- One of two uprights that carry a tilting camera. This one also houses the tail of the tilt motor and the camera's wiring.
- Datum: underside of the yoke's base, at the base's side face; z up, y outward.
- Base: 40 mm wide, 50 mm high, with M3 threads in its side at x = ±16, z = 7 and 43.
- Camera pivot: 8 mm stub in an 8 × 16 × 5 mm bearing at z = 120, near the base's face plane. A cable comes out through the stub.
- Tilt motor: 22 mm across, axis at z = 30. It sticks out 14 mm past the base's face. Its plug goes in from above, at y = 10.
- Two 1.5 mm cables come out of the base under the motor; one climbs to the pivot.
- A flat cover closes the outside and must come off for the plug.
- Load: a 0.6 kg camera, and knocks. Rain.
- 100 a year.

The arm is a shallow tray: a 5 mm web with a rim, open outward under the cover. The motor's 14 mm tail sets the depth at 15 mm. The web is as thick as the bearing is wide, so the seat is bored straight through it.

A 25 mm channel runs up the arm from the motor to the pivot and leaves 7.5 mm rims for the M3 holes. Round the motor it opens to 31 mm, which gives 4.5 mm beside the tail for the wires that climb past. The plug goes in from above, where the channel is open. In the web the motor's opening is a 24 mm slot drawn downward, so the cables come through beneath the motor.

The upper base screws sit in 4 mm counterbores, under the cover. The lower pair pass through cover and arm together, and two more threads at z = 96 hold the cover's top.

Metal to metal, the joints with cover and base would let rain creep in to the open plug, so both are made with flange sealant, spread over the whole contact face. Under the cover it also fills the 1 mm above the sunk screw heads, because their counterbores leave only 1 mm of rim outside them and 0.5 mm inside. Whoever takes the cover off for the plug cleans the rim and seals it afresh.

An open bearing would let rain through the web, so it is the kind with rubber seals (688-2RS), which fits the same 16 × 5 mm seat. The base is hollow from side to side, so the other upright's designer is asked for the same sealant in its two joints and the same bearing.

All of it except the edges is reached from the hollow side, so one milling set-up in 6061-T6 does it, followed by anodising.

CAD program (build123d, mm):

```python
"""Yoke wiring arm. Takes the tilt motor's tail, whose plug lies open under the cover, and the wires that climb past it."""

import math
from build123d import *

SMALL_MOTOR_D = 22
YOKE_W = 40
YOKE_ARM_T = 15
YOKE_WEB = 5
YOKE_SCREW_X = 16
TILT_Z = 120
YOKE_SCREWS_Z = (7, 43)
YOKE_COVER_SCREW_Z = 96
TILT_MOTOR_Z = 30
PITCH = {2: 0.4, 2.5: 0.45, 3: 0.5, 4: 0.7, 5: 0.8, 6: 1, 8: 1.25, 10: 1.5, 12: 1.75, 16: 2}  # ISO 261
CLEAR = {2: 2.4, 2.5: 2.9, 3: 3.4, 4: 4.5, 5: 5.5, 6: 6.6, 8: 9}  # ISO 273
BEARINGS = {"32004": (20, 42, 15), "3001": (12, 28, 12), "F6804": (20, 32, 7), "F6806": (30, 42, 7), "688": (8, 16, 5), "6801": (12, 21, 5)}
LEAD_IN = 0.4
X = Vector(1, 0, 0)
Y = Vector(0, 1, 0)
Z = Vector(0, 0, 1)


def grid(xs, ys, zs):
    return [(x, y, z) for x in xs for y in ys for z in zs]


def both(half, middle=0):
    return (middle - half, middle + half)


def outline(corners):
    """A closed sketch through corners (x, y) or (x, y, radius)."""
    spots, marks = [Vector(*c[:2]) for c in corners], []
    for k, corner in enumerate(corners):
        here = spots[k]
        back, ahead = (spots[k - 1] - here).normalized(), (spots[(k + 1) % len(spots)] - here).normalized()
        if len(corner) > 2 and corner[2]:
            half = math.acos(back.dot(ahead)) / 2
            reach, rise = corner[2] / math.tan(half), corner[2] / math.sin(half) - corner[2]
            marks.append([here + back * reach, here + (back + ahead).normalized() * rise, here + ahead * reach])
        else:
            marks.append([here])
    edges = []
    for before, mark in zip(marks[-1:] + marks, marks):
        if (mark[0] - before[-1]).length > 1e-6:
            edges.append(Edge.make_line(before[-1], mark[0]))
        if len(mark) == 3:
            edges.append(Edge.make_three_point_arc(*mark))
    return Face(Wire(edges))


def disc(d, at=(0, 0)):
    return Face(Wire.make_circle(d / 2, Plane((*at, 0))))


def slot(start, end, width):
    a, b = Vector(*start), Vector(*end)
    along = (b - a).normalized() * width / 2
    across = Z.cross(along)
    return outline([(p.X, p.Y, width / 2) for p in (a - along - across, b + along - across, b + along + across, a - along + across)])


def pad(sketch, axis, start, end, mode=Mode.ADD):
    """Extrudes a sketch along x (drawn in y, z), y (drawn in x, z) or z (drawn in x, y)."""
    plane, way = {"x": (Plane.YZ, X), "y": (Plane.XZ, Y), "z": (Plane.XY, Z)}[axis]
    extrude(sketch.moved(Pos(way * start) * plane.location), end - start, dir=way, mode=mode)


def pocket(sketch, axis, start, end):
    pad(sketch, axis, start, end, Mode.SUBTRACT)


def holes(spots, way, d, depth, kind="drill", pitch=None, mouth=None):
    """Holes that enter at spots. Kinds: drill, ream, tap, blind tap (its core runs two pitches deeper); mouth: across a 90 degree countersink."""
    steps = [(mouth / 2, 0), (d / 2, (mouth - d) / 2)] if mouth else [(d / 2, 0)]
    steps.append((d / 2, depth))
    if kind == "blind tap":
        steps += [((d - pitch) / 2, depth), ((d - pitch) / 2, depth + 2 * pitch)]
    cutter = Solid.revolve(outline([(0, 0), *steps, (0, steps[-1][1])]).moved(Plane.XZ.location), 360, Axis.Z)
    add([cutter.moved(Plane(spot, z_dir=way).location) for spot in spots], mode=Mode.SUBTRACT)


def clearance(spots, way, m, depth):
    holes(spots, way, CLEAR[m], depth)


def tapped(spots, way, m, depth, pitch=None):
    holes(spots, way, m, depth, "tap", pitch or PITCH[m])


def reamed(spots, way, d, depth):
    holes(spots, way, d, depth, "ream", mouth=d + 2 * LEAD_IN)


def bearing_seat(kind):
    """Diameter and depth of a housing bore, N7."""
    _, outside, width = BEARINGS[kind]
    return outside - (0.02 if outside > 18 else 0.01), width


def yoke_outline(top=TILT_Z + YOKE_W / 2, r=YOKE_W / 2):
    return outline([(-YOKE_W / 2, 0, 2), (YOKE_W / 2, 0, 2), (YOKE_W / 2, top, r), (-YOKE_W / 2, top, r)])


def yoke_arm():
    pad(yoke_outline(), "y", 0, YOKE_ARM_T)
    pocket(slot((0, 19), (0, TILT_Z + 2), 25), "y", YOKE_WEB, YOKE_ARM_T)
    reamed([(0, YOKE_WEB, TILT_Z)], -Y, *bearing_seat("688"))  # for a 688-2RS, whose seals keep rain out
    clearance(grid(both(YOKE_SCREW_X), [YOKE_ARM_T], YOKE_SCREWS_Z), -Y, 3, YOKE_ARM_T)
    holes(grid(both(YOKE_SCREW_X), [YOKE_ARM_T], YOKE_SCREWS_Z[1:]), -Y, 6, 4)
    tapped(grid(both(YOKE_SCREW_X), [YOKE_ARM_T], [YOKE_COVER_SCREW_Z]), -Y, 3, YOKE_ARM_T)


with BuildPart() as arm:  # meets base and cover on flange sealant, which is not drawn
    yoke_arm()
    pocket(disc(31, (0, TILT_MOTOR_Z)), "y", YOKE_WEB, YOKE_ARM_T)
    pocket(slot((0, 22), (0, TILT_MOTOR_Z), SMALL_MOTOR_D + 2), "y", 0, YOKE_WEB)

result = arm.part
```
